- Clamps a tube socket into the front of an actuator's aluminium housing, and must come undone for service.
- Datum: the socket's shoulder, a flat face from 36 to 40.3 mm in diameter.
- Ahead of it the socket's nose is 36 mm in diameter and carries on past the housing.
- The housing is threaded M44 x 1.5 inside and ends 7.5 mm ahead of the shoulder; nothing should stand proud of it.
- Tightening torque is 60 N m, with access from the front only.
- Pull on the socket: 4 kN, and 7.2 kN at overload.
- Splashed with water. 5,000 a year.

Access from the front only, through a gap between 36 and 44 mm, rules out a hexagon. The ring is threaded M44 x 1.5 outside and has two opposite slots, 5 wide and 2.5 deep, for a pin spanner.

It is 7.5 mm long and ends flush with the housing. The slots leave 5 mm of full ring behind them. The 36.2 bore clears the nose by 0.1 mm a side and keeps the most face on the shoulder: 7,200 N / 250 mm² = 29 N/mm² from the overload. At 60 N m and a friction of 0.15, thread and face (mean radii 21.5 and 19.1 mm) give a clamp force of roughly 60,000 / (0.24 + 0.15 x (21.5 / 0.866 + 19.1)) = 8.8 kN, above the overload. At a friction of 0.2 it is only 6.6 kN, above the rated pull but slightly under the overload: the socket can then lift a hair off its seat, though the thread still holds it.

Free-cutting steel tube suits threading and parting with little waste, and zinc plating protects the exposed face. Chamfers at the front ease the thread's edge and the bore. The rear end enters the housing first, and a sharp edge there would leave the thread a thin first turn that catches. Its chamfer is 1 mm, just over the thread's depth of 0.92 mm, so that it starts cleanly. That takes the edge down to 42 mm, still outside the shoulder.

CAD program (CadQuery, mm):

```python
"""Slotted ring. M44x1.5, with two slots for a pin spanner."""

import cadquery as cq

RING_THREAD, RING_BORE, RING_L, RING_SLOT_W, RING_SLOT_DEPTH = 44, 36.2, 7.5, 5, 2.5


def half(*points, plane="XZ"):
    """A half section through (diameter, z) points, to be revolved."""
    return cq.Workplane(plane).polyline([(d / 2, z) for d, z in points]).close()


RING_OUTSIDE = [(RING_THREAD - 1.6, RING_L), (RING_THREAD, RING_L - 0.8), (RING_THREAD, 1), (RING_THREAD - 2, 0)]  # z = 0 enters the housing first
RING_INSIDE = [(RING_BORE + 0.6, RING_L), (RING_BORE, RING_L - 0.3), (RING_BORE, 0)]

ring = (
    half(*RING_OUTSIDE, *reversed(RING_INSIDE))
    .revolve(360, (0, 0), (0, 1))
    .cut(
        cq.Workplane("XY", origin=(0, 0, RING_L))
        .box(RING_SLOT_W, 2 * RING_THREAD, 2 * RING_SLOT_DEPTH)
    )
)

result = ring
```
